An indoor quadcopter holds its height by an air pressure sensor on its circuit board, close to four propellers whose draught gets into the body. The sensor measures 2 × 2.5 mm and stands 0.95 mm high; its port is a small hole in the top, 0.7 mm from the middle along the longer side. Something must calm the air over the port and shade it from light, yet let slow changes of pressure through. An aerial wire passes about 2.7 mm above the sensor. The piece is placed by hand, must stay on in a flip, and 200,000 are used each year.

Open-cell foam lets pressure through but slows a gust, and it shades the port as well. The piece is 4 × 4 mm, so it overhangs the 2 × 2.5 mm sensor by 1 mm on two sides and 0.75 mm on the others, and a hand-placed piece still covers the port.

It is 2 mm thick, which leaves about 0.7 mm under the aerial wire, so nothing presses it onto the sensor. Corners of 0.8 mm radius suit a steel-rule die, which cuts the piece from sheet at little cost. A stripe of adhesive holds it and is kept clear of the port.

The model, in FreeCAD:

```python
"""Sensor foam."""

import FreeCAD as App
import Part
from FreeCAD import Vector

FOAM_SIZE, FOAM_CORNER = (4, 4, 2), 0.8

foam = Part.makeBox(*FOAM_SIZE, Vector(-FOAM_SIZE[0] / 2, -FOAM_SIZE[1] / 2, 0))
corners = [e for e in foam.Edges if abs(e.CenterOfMass.z - FOAM_SIZE[2] / 2) < 1e-6]
foam = foam.makeFillet(FOAM_CORNER, corners)

result = foam
Part.show(result)
```
